A grease pump's outlet is an M12x1 female port, threaded 8.5 mm deep, but the tee that carries its gauge and hose has an R1/8 taper male branch; a removable link is needed between them, in line, for grease at up to 35 bar. At the outlet it seals on a copper ring, 12.2 x 15.5 x 1.5 mm, lying on the port's flat face, and at the other end the branch enters 6.5 mm and must be able to stop with the tee upright. A clip takes the hose's pull, the surroundings are -10 to 80 °C with splashes, and 2,000 are needed a year.

Two different threads in line make this a simple lathe part. I turn it from 15 mm hexagon bar in brass C360, so the spanner flats need no milling, and nickel plate it.

The M12x1 stud is 8.5 mm long and enters 7 mm past the copper ring, so it can't bottom in the port. A relief behind the thread lets the shoulder press squarely on the ring. After chamfering, that shoulder is 14.6 mm across; a 13 mm hexagon would leave 12.6, which bears on only 0.2 mm of the ring's width.

The other end is a parallel G1/8 port, threaded 8.5 mm deep for the 6.5 mm that enters. The taper thread wedges before it bottoms, and with sealant the tee can stop upright. The body is 13 mm long, as the port's drill takes 10.5 mm before its point.

The relief, 10.5 mm across with a 4 mm passage, has 74 mm². Pressure on the ring's bore pushes with 3.5 x 117 = 410 N, or 5.5 MPa.

The model, in build123d:

```python
"""Outlet adapter."""

from collections import namedtuple
from math import cos, radians, tan
from build123d import *

CUT = Mode.SUBTRACT
POINT = tan(radians(31))  # length of a drill's point for each mm of its radius
Thread = namedtuple("Thread", "d pitch core taper", defaults=[None])
M8X1, M10X1, M12X1, M14X1 = (Thread(d, 1, d - 1) for d in (8, 10, 12, 14))
G18 = Thread(9.73, 0.907, 8.8)  # ISO 228 G1/8
TAP_ROOM = 2  # drilled beyond the thread of a port
Fitting = namedtuple("Fitting", "male stud across length female depth way")
OUTLET_ADAPTER = Fitting(M12X1, 8.5, 15, 13, G18, 8.5, 4)


def turned(outline):
    """A solid of revolution about z, from (radius, z) points."""
    with BuildPart() as solid:
        with BuildSketch(Plane.XZ):
            Polygon(*outline, align=None)
        revolve(axis=Axis.Z)
    return solid.part


def hex_outline(flats, low, high):
    """What the lathe leaves of a hexagon: its corners, chamfered at 30 degrees."""
    land, corner = flats / 2 - 0.2, flats / 2 / cos(radians(30)) + 0.1
    rise = (corner - land) * tan(radians(30))
    return [(land, low), (corner, low + rise), (corner, high - rise), (land, high)]


def hexagon(flats, low, high):
    with BuildPart() as solid:
        with BuildSketch(Plane.XY.offset(low)):
            RegularPolygon(flats / 2, 6, major_radius=False)
        extrude(amount=high - low)
        add(turned([(0, low), *hex_outline(flats, low, high), (0, high)]), mode=Mode.INTERSECT)
    return solid.part


def relief(thread):
    """Radius and width of the groove in which a thread runs out."""
    return thread.d / 2 - 0.75 * thread.pitch, max(1.5, 1.6 * thread.pitch)


def stud(thread, length):
    """A male thread that hangs from z = 0, with its chamfer and relief."""
    r, (root, width) = thread.d / 2, relief(thread)
    return turned([(0, -length), (root, -length), (r, r - root - length), (r, -width), (root, -width), (root, 0), (0, 0)])


def drilled(d, depth):
    """A hole down from z = 0 that ends in the drill's point."""
    return turned([(0, 0), (d / 2, 0), (d / 2, -depth), (0, -depth - POINT * d / 2)])


def port(thread, depth):
    return drilled(thread.core, depth + TAP_ROOM) + Solid.make_cylinder(thread.d / 2, depth, Plane.XY.offset(-depth))


size = OUTLET_ADAPTER
body = hexagon(OUTLET_ADAPTER.across, 0, OUTLET_ADAPTER.length)
step = 0

with BuildPart() as piece:
    add(body)
    add(Pos(0, 0, -step) * stud(size.male, size.stud - step))
    add(Pos(0, 0, size.length) * port(size.female, size.depth), mode=CUT)
    Hole(size.way / 2)

result = piece.part
```
